Six thin cables cross under the belly of an inflated airship from port to starboard: one of 2.8 mm, three of 1 mm and two of 0.8 mm, side by side. They need a cover that holds them to the skin, so that they can't sag into the rotors on each side.

The crossing is at station 1575 from the nose. The hull there is a ring of panels 161 mm wide, cut flat, each turned 15 degrees from the next, with a seam on the belly line. As drawn, its flats are 613 mm from the axis; the gas swells them out to a round of 616 mm radius. Toward the tail the skin slopes away from the axis by 4.4 degrees, so the belly drops. The cables turn off the line about 430 mm to each side of the belly, and must be free by then.

The cover goes on after the cables are laid, and has to come off for repairs. Five a year.

The cables are about 7.5 mm wide when laid side by side, so I give the cover a half-round tunnel of 4.8 mm inside radius. It is 9.6 mm wide at the skin, and the thick cable in the middle passes under its crown.

The strip is 30 mm wide. After the 2 mm blends at the tunnel's roots, about 8.5 mm of flat is left on each side for self-adhesive. That lets it go on over finished wiring and peel off again.

It reaches 415 mm to each side of the belly line, just short of where the cables turn off. That takes it over six of the hull's panels. It is drawn as they are, straight across with a crease at each seam; on the filled hull it bends round with them.

The material is 0.25 mm coated fabric, stretched over a pad with the hull's curve and a bead for the tunnel. The formed tunnel stays open, so the cover doesn't pull on the wires.

The part in CadQuery (millimetres):

```python
"""Front sleeve. X runs aft from the nose along the hull's axis; the part is drawn belly up, with the belly line at +Z."""

from math import asin, atan2, cos, degrees, hypot, pi, radians, sin, sqrt, tan
import cadquery as cq

HULL_ARCS = [(230, 60), (390, 40), (860, 25), (2200, 13), (5600, 0),  # tangent arcs: radius, slope at the end
             (10000, -7), (14000, -11), (4300, -20), (300, -45)]
CLOTH = 0.25
GORES = 24  # the hull's panels, drawn flat as they are cut
GORE_ANGLE = 360 / GORES
SLEEVE_W, TUNNEL_R, TUNNEL_BLEND = 30, 4.8, 2  # the sleeve is self-adhesive: it goes on over the finished wiring, and peels off
FRONT_SLEEVE = dict(x=1575, half=415)
SLEEVE_GORES = 6  # that the sleeve crosses


def hull_arcs(profile):
    """Each arc of the meridian as centre x, centre r, radius, first slope, last slope. The last arc closes the tail."""
    x, r, first, arcs = 0, 0, 90, []
    for radius, last in [*profile, (None, -90)]:
        a, b = radians(first), radians(last)
        radius = radius or r / cos(a)
        cx, cr = x + radius * sin(a), r - radius * cos(a)
        arcs.append((cx, cr, radius, first, last))
        x, r, first = cx - radius * sin(b), cr + radius * cos(b), last
    return tuple(arcs)


ARCS = hull_arcs(HULL_ARCS)
TAIL_R = ARCS[-1][2]
LENGTH = ARCS[-1][0] + TAIL_R


def scaled_arcs(factor):
    """The arcs of a meridian that lies so many times as far from the axis."""
    profile = []
    for _, _, radius, *slopes in ARCS[:-1]:
        a, b = map(radians, slopes)
        first, last = (atan2(factor * sin(slope), cos(slope)) for slope in (a, b))
        chord = radius * hypot(sin(a) - sin(b), factor * (cos(a) - cos(b)))
        profile.append((chord / 2 / sin((first - last) / 2), degrees(last)))
    return hull_arcs(profile)


GORE_ARCS = scaled_arcs(pi / GORES / tan(pi / GORES))  # along a gore's middle


def skin(x, arcs=ARCS):
    """The hull's radius and slope at a station."""
    cx, cr, radius, *_ = next(a for a in arcs if x <= a[0] - a[2] * sin(radians(a[4])))
    slope = asin((cx - x) / radius)
    return cr + radius * cos(slope), degrees(slope)


def over_gores(bar, high, count):
    """A long straight bar laid across so many gores, evenly about +Z, and mitred at their seams."""
    half = high * tan(pi / GORES)
    wedge = cq.Workplane("YZ").polyline([(0, 0), (half, high), (-half, high)]).close().extrude(LENGTH)
    gore = bar.intersect(wedge)
    row = cq.Workplane("XY")
    for k in range(count):
        turned = gore.rotate((0, 0, 0), (1, 0, 0), (k - (count - 1) / 2) * GORE_ANGLE)
        row = turned if k == 0 else row.union(turned)
    return row


def sleeve_core(spec, offset, margin, half):
    """All that lies under a cable sleeve's face: the hull's skin with a round bead on it."""
    r, slope = skin(spec["x"], GORE_ARCS)
    slope = radians(slope)
    plane = cq.Plane(origin=(spec["x"], 0, r), xDir=(cos(slope), 0, sin(slope)), normal=(0, -1, 0))
    side = SLEEVE_W / 2 + margin
    reach = TUNNEL_R + TUNNEL_BLEND
    root = sqrt(reach**2 - TUNNEL_BLEND**2)  # where the blend meets the skin
    bead = TUNNEL_R + offset
    bead_x, bead_y = bead * root / reach, bead * TUNNEL_BLEND / reach  # where the blend meets the bead
    return (
        cq.Workplane(plane)
        .moveTo(-side, -margin)
        .lineTo(-side, offset)
        .lineTo(-root, offset)
        .tangentArcPoint((-bead_x, bead_y), relative=False)
        .threePointArc((0, bead), (bead_x, bead_y))
        .tangentArcPoint((root, offset), relative=False)
        .lineTo(side, offset)
        .lineTo(side, -margin)
        .close()
        .extrude(half, both=True)
    )


spec = FRONT_SLEEVE

high = skin(spec["x"], GORE_ARCS)[0] + SLEEVE_W
half = high * tan(pi / GORES)
bar = sleeve_core(spec, CLOTH, 8, half).cut(sleeve_core(spec, 0, 10, half))
piece = over_gores(bar, high, SLEEVE_GORES).intersect(
    cq.Workplane("XY", origin=(spec["x"], 0, 0)).box(SLEEVE_W, 2 * spec["half"], LENGTH)
)

result = piece
```
